- Half of the iron circuit of a small synchronous motor that must start by itself.
- Datum: the rotor's axis; X points to the coil, and angles run anticlockwise from X.
- The rotor's magnet is 8.0 mm across with 16 poles.
- The other half lies flat against this one. Its three teeth stand at -45, -101.25 and -146.25 degrees.
- The coil's axis is parallel to Y at X 15, from Y -4.6 to 4.6. Its hole, 3.1 x 2.1 mm, takes the cores of both halves, one from each end.
- A plastic tray holds the plate in two notches, 3.1 mm wide at Y 6.2, through walls from 8.2 to 9.3 mm either side of the axis.
- A 1.0 mm steel pin stands at (0, 8.7).
- The coil gives 55 ampere-turns at 50 Hz.
- 500,000 a year.

Two cores share a hole 2.1 mm high, so the plate is 1 mm sheet, blanked from low-carbon steel.

Its four teeth stand at 22.5, 56.25, 101.25 and 146.25 degrees. The last three are two pole pitches apart and pull together. The first is half a pitch out of step, so the rotor parks where the coil can start it. Each tooth is 1.7 mm wide, a whole pole pitch at the 8.6 mm bore, so the magnet itself pulls the rotor off the coil's dead point. The air gap is 0.3 mm.

Wide teeth narrow the slots. With 0.3 mm corner radii the tightest is about 1 mm, one sheet thickness, which a punch can still stand.

The yoke ends at Y 7.7, clear of the pin. A tab on one side and the 3 mm arm on the other lie in the notches. The arm then turns down into the 3 mm core.

The model, in CadQuery:

```python
"""Stator plate."""

import math

import cadquery as cq

PLAY = 0.1
TRAY_HALF = 9.3
TRAY_WALL = 1.1
POLES = 16
MAGNET = (8, 5, 2.4)
AIR_GAP = 0.3
IRON = 1
YOKE = 7.7
YOKE_BORE = 6
YOKE_FOOT = 1.2
CORE_X = 15
CORE = 3
POLE_WIDTH = 1.7
TEETH = (1, 2.5, 4.5, 6.5)


def raise_outline(points, height):
    """A plate through corners (x, y, radius), raised from Z = 0."""
    body = cq.Workplane("XY").polyline([p[:2] for p in points]).close().extrude(height)
    for radius in sorted({p[2] for p in points if p[2]}):
        corners = [p[:2] for p in points if p[2] == radius]
        body = (
            body.edges("|Z")
            .filter(lambda e: any(math.dist((e.Center().x, e.Center().y), c) < 1e-3 for c in corners))
            .fillet(radius)
        )
    return body


def stator_corners(teeth):
    """Yoke with its teeth, a tab for the tray's wall, and the arm and core that carry the coil."""
    side, tab = TRAY_HALF - TRAY_WALL - PLAY, YOKE - CORE
    inside = [(side, YOKE_FOOT, 0.3)]
    for tooth in teeth:
        angle = math.radians(tooth * 360 / POLES)
        for radius, way in ((YOKE_BORE, -1), (MAGNET[0] / 2 + AIR_GAP, -1), (MAGNET[0] / 2 + AIR_GAP, 1), (YOKE_BORE, 1)):
            across = way * POLE_WIDTH / 2
            x = radius * math.cos(angle) - across * math.sin(angle)
            y = radius * math.sin(angle) + across * math.cos(angle)
            inside.append((x, y, 0.3))
    return [*inside, (-YOKE_BORE, YOKE_FOOT, 0.3), (-side, YOKE_FOOT, 0.3), (-side, tab, 0), (-TRAY_HALF, tab, 0.3), (-TRAY_HALF, YOKE, 0.3), (CORE_X + CORE / 2, YOKE, 1),
            (CORE_X + CORE / 2, 0.5 - tab, 0.5), (CORE_X - CORE / 2, 0.5 - tab, 0.5), (CORE_X - CORE / 2, tab, 0), (side, tab, 0)]


result = raise_outline(stator_corners(TEETH), IRON)
```
